Litter sucked up through the floor of a cleaning robot has to turn from upward to rearward, into a removable dust bin. All sizes run from the centre of a 41 x 11 mm throat in the top of the steel base plate. Two M4 threads lie 28 mm to either side of it. The bin's front wall stands 11.8 mm behind, with a 28 x 18 mm inlet 59 mm up, and leans forward by 0.6 degrees toward its top; a 4 mm foam gasket between must be squeezed by about 30%. A shelf lies 80 mm up, and a blower 62 mm across has its axis 59 mm to one side, 39 mm up. Flow is 8 l/s at up to 4 kPa suction, with grit. 1,000 a year.

The air must stay fast enough to lift grit all the way. A channel of 41 x 13 mm inside gives 0.008/0.00053 = 15 m/s, and the 30 x 20 mm port nearly 14 m/s.

I mould it in ABS as a box open at the bottom, 76 mm high, so one core forms the channel and one slide the port. The walls are 2.5 mm. Under full suction the widest sees about 0.75 x 0.004 x 41²/2.5² = 0.8 MPa.

The walls lean by 0.6 degrees for release. The rear one is thus parallel to the bin's, but at the port it stands only 8.4 mm behind the throat's centre, which would squeeze the foam by just 15%. A raised 38 x 30 mm pad brings an upright face to 9 mm. That leaves 2.8 mm for 4 mm of foam at the port's middle, 2.9 mm at the pad's foot and 2.6 mm at its top: a squeeze of 27 to 34%. The port is 2 mm wider and 2 mm higher than the bin's inlet, so a bin that sits slightly off still has its inlet clear. A 3 mm flange takes the two screws.

The part in FreeCAD (millimetres):

```python
"""Suction duct. The throat's centre, in the top of the base plate, is at (0, 9, 53); y runs to the rear, z up."""

import math

import FreeCAD as App
import Part
from FreeCAD import Vector

WALL = 3
THIN_WALL = 2.5
DRAFT = 1
SLIGHT_DRAFT = 0.6
ROOT_R = 0.8
PLATE_T = 5
BASE_Z = 48
BASE_TOP = BASE_Z + PLATE_T


def pair(*points):
    """Each point and its mirror image across the robot's middle."""
    return [(side * x, *rest) for x, *rest in points for side in (1, -1)]


MOUTH_Y = 9
DUCT_W, DUCT_FRONT, DUCT_REAR, DUCT_H, PORT_W, PORT_H, PORT_Z = 46, 0, 18, 76, 30, 20, 112
DUCT_SCREWS = pair((DUCT_W / 2 + 5, MOUTH_Y))


def level(y, z):
    return App.Placement(Vector(0, y, z), App.Rotation())


def facing(y, z):
    """The plane at y that looks to the front: x across, z up."""
    return App.Placement(Vector(0, y, z), App.Rotation(Vector(1, 0, 0), 90))


def rect(w, h, r, z=0):
    """The outline of a rounded rectangle about the z axis."""
    x, y = w / 2 - r, h / 2 - r
    up = Vector(0, 0, 1)
    return Part.Wire([
        Part.makeCircle(r, Vector(x, y, z), up, 0, 90),
        Part.makeLine(Vector(x, h / 2, z), Vector(-x, h / 2, z)),
        Part.makeCircle(r, Vector(-x, y, z), up, 90, 180),
        Part.makeLine(Vector(-w / 2, y, z), Vector(-w / 2, -y, z)),
        Part.makeCircle(r, Vector(-x, -y, z), up, 180, 270),
        Part.makeLine(Vector(-x, -h / 2, z), Vector(x, -h / 2, z)),
        Part.makeCircle(r, Vector(x, -y, z), up, 270, 360),
        Part.makeLine(Vector(w / 2, -y, z), Vector(w / 2, y, z)),
    ])


def block(plane, w, h, r, amount, taper=0):
    """A rounded block that stands on the plane and narrows by the taper."""
    if taper:
        inset = amount * math.tan(math.radians(taper))
        top = rect(w - 2 * inset, h - 2 * inset, r - inset, amount)
        solid = Part.makeLoft([rect(w, h, r), top], True, True)
    else:
        solid = Part.Face(rect(w, h, r)).extrude(Vector(0, 0, amount))
    solid.Placement = plane
    return solid


def edges_at(part, z):
    """The edges of a part that lie at the height z."""
    return [e for e in part.Edges if all(abs(v.Z - z) < 0.001 for v in e.Vertexes)]


def duct_body(inset):
    return block(level((DUCT_REAR + DUCT_FRONT) / 2, BASE_TOP), DUCT_W - 2 * inset, DUCT_REAR - DUCT_FRONT - 2 * inset, 5 - inset, DUCT_H - inset, SLIGHT_DRAFT)


duct = duct_body(0)
duct = duct.fuse(block(level(MOUTH_Y, BASE_TOP), DUCT_W + 20, 14, 4, WALL)).removeSplitter()
duct = duct.fuse(block(facing(DUCT_REAR, PORT_Z), PORT_W + 8, PORT_H + 10, 8, 2, -DRAFT)).removeSplitter()  # the gasket's seat
duct = duct.cut(duct_body(THIN_WALL))
duct = duct.makeFillet(THIN_WALL / 2, edges_at(duct, BASE_TOP + DUCT_H - THIN_WALL))
duct = duct.makeFillet(ROOT_R, [e for e in edges_at(duct, BASE_TOP + WALL) if abs(e.CenterOfMass.x) < DUCT_W / 2])
duct = duct.cut(block(facing(DUCT_REAR, PORT_Z), PORT_W, PORT_H, 4, 6))
for x, y in DUCT_SCREWS:
    duct = duct.cut(Part.makeCylinder(4.5 / 2, WALL, Vector(x, y, BASE_TOP)))

result = duct
Part.show(result)
```
